A padded guard that catches a falling patient swings on an upright 30 mm pin in a walker's tray, and this piece ties the pin's bearings to the tray. With the tray sheet's underside as datum, the steel sheet is 2.3 mm thick, and on it lies a steel box beam, 50.8 mm wide, up to 40.4 mm. The bearings are two flanged bronze bushes, 30 mm bore, 34 mm outside and 16 mm long, with flanges 42 x 2 mm. A patient dropping onto the guard's end turns the pin with 860 N m. The piece may reach from 10 mm below the datum to 60 mm above it. Forty a year.

The 860 N m reaches the tray as a pair of side forces, one in each bush, so the bushes should stand far apart. The sleeve runs from 6 mm below the sheet to 55 mm above it, 61 mm in all, which puts their middles 49 mm apart. Each then takes 860/0.049 = 17.6 kN, or 37 MPa on 30 x 16 mm of bronze. Half the spacing would double that.

The outside is 41.275 mm, which leaves a 3.6 mm wall round the 34 mm bore and nearly backs the bushes' 42 mm flanges. It passes through both the sheet and the beam and is welded to each, so the forces enter the frame at two heights.

Mild steel is enough and welds well. The sleeve is turned from bar. Welding pulls the bore out of round, so the bore is finished afterwards, in one pass from end to end; this keeps both bushes in line. A lead-in of 0.5 mm at each mouth guides them in.

CAD program (CadQuery, mm):

```python
"""Guard sleeve."""

import cadquery as cq

LEAD_IN, EDGE = 0.5, 0.3
TRAY_H = 55
SLEEVE_D = 41.275
SLEEVE_FOOT = -6
BUSH_D = 34

result = (
    cq.Workplane("XY", origin=(0, 0, SLEEVE_FOOT))
    .circle(SLEEVE_D / 2)
    .circle(BUSH_D / 2)
    .extrude(TRAY_H - SLEEVE_FOOT)
    .faces("<Z or >Z")
    .edges(cq.selectors.RadiusNthSelector(0))
    .chamfer(LEAD_IN)
    .faces("<Z or >Z")
    .edges(cq.selectors.RadiusNthSelector(-1))
    .chamfer(EDGE)
)
```
